- Carries a welded fan impeller of about 12 kg on a motor shaft that points down, at 3,450 rpm.
- Shaft: 38 mm diameter and 80 mm long, below a 45 mm shoulder. Key 10 x 8 x 70 mm.
- A nut on the shaft's threaded end presses a washer, 50 mm across, against the hub. The hub must be clamped against the shoulder.
- Impeller disc: 5 mm steel with a 65.4 mm bore, welded on. Its lower face lies 34 mm below the shoulder.
- Torque: 15.5 N·m running, about three times that at starting.
- The impeller must run true, and must come off after years in dust.
- Yearly need: 400.

Clamping comes first. The hub is 82 mm long on an 80 mm shaft, so the washer bears on the hub and not on the shaft's end.

The disc sits on a 65 mm seat against a 75 mm shoulder, 34 mm from the top. A groove 2 mm wide and 0.8 mm deep in the corner lets it lie flat.

At starting the key pushes with 46.5 N·m / 19 mm = 2.4 kN. The key bears on 3 x 60 mm of the keyway's side, which gives about 14 MPa, little for S235, which also welds well to the disc.

Welding pulls the parts out of line. So the hub is turned with stock left in its bore, then bored true to the disc and broached once the impeller is welded. The keyway runs right through, as a broach needs.

Two M8 threads in the lower face, 28 mm from the axis, take a puller when nut and washer are off.

The model, in FreeCAD:

```python
"""Hub. Its lower face is at z = 0; its top, at z = 82, meets the shaft's shoulder."""

import FreeCAD as App
import Part
from FreeCAD import Vector

SHAFT_D = 38
KEY = (10, 8, 70)
HUB_D, HUB_L, HUB_SEAT_D, HUB_SEAT_L, HUB_CHAMFER, KEYWAY_TO = 75, 82, 65, 34, 1, 22.3
HUB_RELIEF, PULLER_R, PULLER = (2, 0.8), 28, (8, 16, 6.8, 21)  # a groove lets the disc seat; two M8 holes take a puller: thread and tap drill, with depths


def tap(body, places, size):
    """Blind threads that run along each place's z axis."""
    for place in places:
        thread = Part.makeCylinder(size[0] / 2, size[1], place)
        drill = Part.makeCylinder(size[2] / 2, size[3], place)
        body = body.cut(thread).cut(drill)
    return body


def tube(d, wall, length, z):
    outer = Part.makeCylinder(d / 2, length, Vector(0, 0, z))
    return outer.cut(Part.makeCylinder(d / 2 - wall, length, Vector(0, 0, z)))


PULLER_HOLES = [Vector(0, side * PULLER_R, 0) for side in (-1, 1)]

piece = Part.makeCylinder(HUB_D / 2, HUB_L - HUB_SEAT_L)
piece = piece.fuse(Part.makeCylinder(HUB_SEAT_D / 2, HUB_SEAT_L, Vector(0, 0, HUB_L - HUB_SEAT_L)))
piece = piece.cut(Part.makeCylinder(SHAFT_D / 2, HUB_L)).removeSplitter()

end_edges = [e for e in piece.Edges if min(abs(e.CenterOfMass.z), abs(e.CenterOfMass.z - HUB_L)) < 1e-4]
piece = piece.makeChamfer(HUB_CHAMFER, end_edges)

piece = piece.cut(tube(HUB_SEAT_D, HUB_RELIEF[1], HUB_RELIEF[0], HUB_L - HUB_SEAT_L))
piece = piece.cut(Part.makeBox(KEYWAY_TO, KEY[0], 2 * HUB_L, Vector(0, -KEY[0] / 2, -HUB_L)))

result = tap(piece, PULLER_HOLES, PULLER).removeSplitter()
Part.show(result)
```
